The head shaft of a chip conveyor runs in bearings on two slides, which move along the trough to tension its chains. This part guides the top of a slide and takes the screws that hold it there; each wall has one.
- Datum: the shaft's axis at mid travel, and the wall's outer face.
- The slide is a 5 mm plate whose inner face stands 12 mm off the wall. It reaches 85 mm towards the tail and 84 mm towards the head, and travels 15 mm each way.
- Two M8 screws pass through its slots, 46 mm to each side of the axis and 98.9 mm above it. They reach 8.7 to 9.4 mm behind the slide. Their washers or flanges are up to 17 mm across.
- A post's face stands 126.3 mm towards the tail. The wall ends 89.7 mm towards the head and must not be pierced here.
- On the drive side the screws take a 48 N m reaction: 48/0.092 = 520 N each, along the wall.
- Coolant splash. 600 a year.

This is a spacer with two threads, so it is sawn from 20 × 12 mm flat bar in S235, drilled, tapped M8 and welded to the wall. At 600 a year nothing more elaborate pays.

The 12 mm thickness sets the slide's distance from the wall and holds the threads. The longest screw stops 2.6 mm short of the wall, which stays whole and can't leak. The shortest still has 8.7 mm of thread, and 520 N on it presses with 520/(8 × 8.7) = 7.5 N/mm².

A height of 20 mm backs the 17 mm flanges with 1.5 mm to spare above and below, so the slide always has solid steel behind it there.

The bar is 216 mm long, from the post to the end of the wall. The slide lies wholly on it until it is 6 mm out, and overhangs by 9 mm when right out. The same bar fits both walls.

CAD program (build123d, mm):

```python
"""Upper guide bar. X runs towards the head from the post's face, Y up from the bar's mid-height, 98.9 above the shaft's axis,
and Z away from the wall from the middle of the bar's thickness, 6 off the wall's outer face."""

from build123d import *

LENGTH = 1220
HEAD_Y = 1130.3  # where new chains are taut
BAR = 12
BAR_HEIGHT = 20
POST_Y = 992
BAR_START = POST_Y + BAR
UPPER_CLAMP = 46
TAKE_UP_THREAD = 8
clamp = UPPER_CLAMP

with BuildPart() as part:
    Box(LENGTH - BAR_START, BAR_HEIGHT, BAR, align=(Align.MIN, Align.CENTER, Align.CENTER))
    with Locations((HEAD_Y - BAR_START, 0)), GridLocations(2 * clamp, 0, 2, 1):
        Hole(TAKE_UP_THREAD / 2)

result = part.part
```
